The aileron servo in a drone's left wing comes out through a 50 mm round hole in the lower skin, and this part closes that hole and holds the servo up; 40 a year. From the servo's middle, with x inboard, y aft and z up, the skin's outer face lies 12.7 mm below, and about 13.7 mm at the hole's front edge and 11.7 mm at its rear. The case measures 32 × 36 × 15 mm and has 2 mm lugs in its mid-plane, drilled at y = ±21.2, under bosses with 1.9 mm pilot holes. Its arm, 3 mm thick at x = 18 to 21, hangs 26 mm down from a pivot at y = 8 and swings 20° each way; an 8 mm hole in the skin at x = 19.5, y = 15.5 breaks into the round one and gives the arm room aft. Peak torque loads each lug with 59 N, in airflow and spray.

Flush outside and load-bearing inside, the cover follows the wing's curve on one face and carries two posts on the other. Resin printing gives that curved face without a tool.

The disc is 49.6 mm across, which leaves 0.2 mm all round. Its inner face is flat, 8.6 mm below the servo's middle and 1.1 mm clear of the case, so the thickness runs from about 3 to 5 mm.

Two 6 mm posts rise to the undersides of the lugs. A 2.2 mm screw through each clamps lug and cover against the boss above, so the same two screws hold both parts. The heads sit in 4.6 mm counterbores below the surface.

A notch inboard of x = 17.3, from y = −2.5 aft, lets the arm out. It clears the arm's flank by 0.7 mm.

The model, in build123d:

```python
"""Left wing cover."""

import math
from build123d import *

PLAY = 0.2
SKIN = 1.0
THIN_SKIN = 0.8
PANEL = 880
WING_SKIN = {1: SKIN, -1: THIN_SKIN}  # the upper skin is in compression, the lower in tension
WING = [(0, 0, 320, 0, 0, 31, 10, 0, 20), (PANEL, 60, 320, 0, 0, 25, 9, 0, 20)]
HINGE_RIB = (270.5, 3)
TIP_RIB = (PANEL - 4, 4)
END_GAP = 0.5
AILERON_X = (sum(HINGE_RIB) + END_GAP, TIP_RIB[0] - END_GAP)
AILERON_HINGE = (256, 5.7)
ROD = 73
BALL_W = 6
HORN_T = 3
SERVO_X = 8
HORN_X, ARM_X = -(BALL_W + HORN_T) / 2, (BALL_W + HORN_T) / 2
SERVO_BODY, SERVO_BACK, SERVO_LUGS, SERVO_LUG_T = (36, 15, 32), 8, [(0, 21.2), (0, -21.2)], 2
BAY = (SERVO_X + SERVO_BODY[2] / 2, -ROD - SERVO_BACK)
BAY_D = 50
BAY_HALF = BAY_D / 2 + PLAY
COVER_TOP = -8.6
COVER_SEAT = -9.7
MIN, MAX = (Align.CENTER, Align.CENTER, Align.MIN), (Align.CENTER, Align.CENTER, Align.MAX)
SUB, CUT_TO = Mode.SUBTRACT, Mode.INTERSECT


def fair(rows, u):
    """The row at u on the fair curve that the rows steer; it starts and ends in the first and the last."""
    k = min(int(u), len(rows) - 2)
    t, b, c = u - k, rows[k], rows[k + 1]
    a = rows[k - 1] if k else [2 * p - q for p, q in zip(b, c)]
    d = rows[k + 2] if k + 2 < len(rows) else [2 * q - p for p, q in zip(b, c)]
    weights = ((1 - t) ** 3, 3 * t**3 - 6 * t * t + 4, 3 * (1 - t) ** 3 - 6 * (1 - t) ** 2 + 4, t**3)
    return [sum(w * v for w, v in zip(weights, column)) / 6 for column in zip(a, b, c, d)]


def foil(s, blunt):
    """Height of one side of an aerofoil at the share s of its chord, 1 at its crest."""
    def height(v):
        return math.sqrt(v / (1 + blunt * v)) * (1 - v)
    return height(min(max(s, 0), 1)) / height(2 / (3 + math.sqrt(9 + 8 * blunt)))


def solve(rising, value, low, high):
    for _ in range(40):
        middle = (low + high) / 2
        low, high = (middle, high) if rising(middle) < value else (low, middle)
    return low


def mould(rows, u, v, side):
    """A point on the inner face of the upper (1) or lower (-1) skin; v runs from the leading to the trailing edge."""
    x, y0, y1, z0, z1, rise, depth, above, below = fair(rows, u)
    s = v * v * (1.6 - 0.6 * v)
    return Vector(x, y0 + s * (y1 - y0), z0 + s * (z1 - z0) + (rise * foil(s, above) if side > 0 else -depth * foil(s, below)))


def normal(rows, u, v, side):
    across = mould(rows, min(u + 0.01, len(rows) - 1), v, side) - mould(rows, max(u - 0.01, 0), v, side)
    return across.cross(mould(rows, u, min(v + 1e-4, 1), side) - mould(rows, u, max(v - 1e-4, 0), side)).normalized() * side


def layer(rows, u, v, side, out):
    """That point on a layer that lies further out."""
    n = normal(rows, u, v, side)
    return mould(rows, u, v, side) + Vector(n.X * min(u, len(rows) - 1 - u, 1), n.Y, side) * out


def under(rows, x, y):
    """u and v of the skin over or under a point of the plan."""
    u = solve(lambda k: fair(rows, k)[0], x, 0, len(rows) - 1)
    y0, y1 = fair(rows, u)[1:3]
    return u, solve(lambda v: v * v * (1.6 - 0.6 * v), (y - y0) / (y1 - y0), 0, 1)


def flattened(p, x):
    return Vector(x, p.Y, p.Z)


def curve(point, parts=6, n=4):
    """The smooth curve through point(0) to point(1), in equal stretches."""
    h = 1 / (parts * n)

    def way(v):
        a, b = max(v - 1e-3, 0), min(v + 1e-3, 1)
        return (point(b) - point(a)) * (h / (b - a))
    return [Edge.make_spline([point((a + k) * h) for k in range(n + 1)], [way(a * h), way((a + n) * h)], parameters=list(range(n + 1)), scale=False) for a in range(0, parts * n, n)]


def closed(*runs):
    """An outline through curves and corner points, with straight lines between them."""
    ends = [(r[0] @ 0, r[-1] @ 1) if isinstance(r, list) else (Vector(r), Vector(r)) for r in runs]
    edges = []
    for run, (_, a), (b, _) in zip(runs, ends, ends[1:] + ends[:1]):
        edges += (run if isinstance(run, list) else []) + ([Edge.make_line(a, b)] if (b - a).length > 1e-6 else [])
    return Wire(edges)


AILERON_AT = Pos(sum(AILERON_X) / 2 - HORN_X, *AILERON_HINGE)
WING_BAY = AILERON_AT.position + Vector(BAY)
rows = WING
bay = WING_BAY
skin = WING_SKIN[-1]
hand = -1

(u, front), (_, rear) = (under(rows, bay.X, bay.Y + s * (BAY_HALF + 2)) for s in (-1, 1))
outside = curve(lambda t: flattened(layer(rows, u, front + (rear - front) * t, -1, skin) - bay, 0), 1)
with BuildPart() as cover:
    extrude(Face(closed(outside, *((0, (outside[0] @ t).Y, COVER_TOP) for t in (1, 0)))), BAY_HALF, both=True)
    Cylinder(BAY_D / 2 - PLAY, 40, mode=CUT_TO)
    with Locations((ARM_X + HORN_T / 2 + 0.7 - BAY[0], SERVO_BACK - 10.5)):
        Box(20, 40, 40, align=(Align.MAX, Align.MIN, Align.CENTER), mode=SUB)
    with Locations(*[(x, y, COVER_SEAT) for x, y in SERVO_LUGS]):
        Cylinder(3, -COVER_SEAT - SERVO_LUG_T / 2, align=MIN)
        Cylinder(2.4 / 2, 20, mode=SUB)
        Cylinder(4.6 / 2, 10, align=MAX, mode=SUB)
    if hand < 0:
        mirror(about=Plane.YZ, mode=Mode.REPLACE)

result = cover.part
```
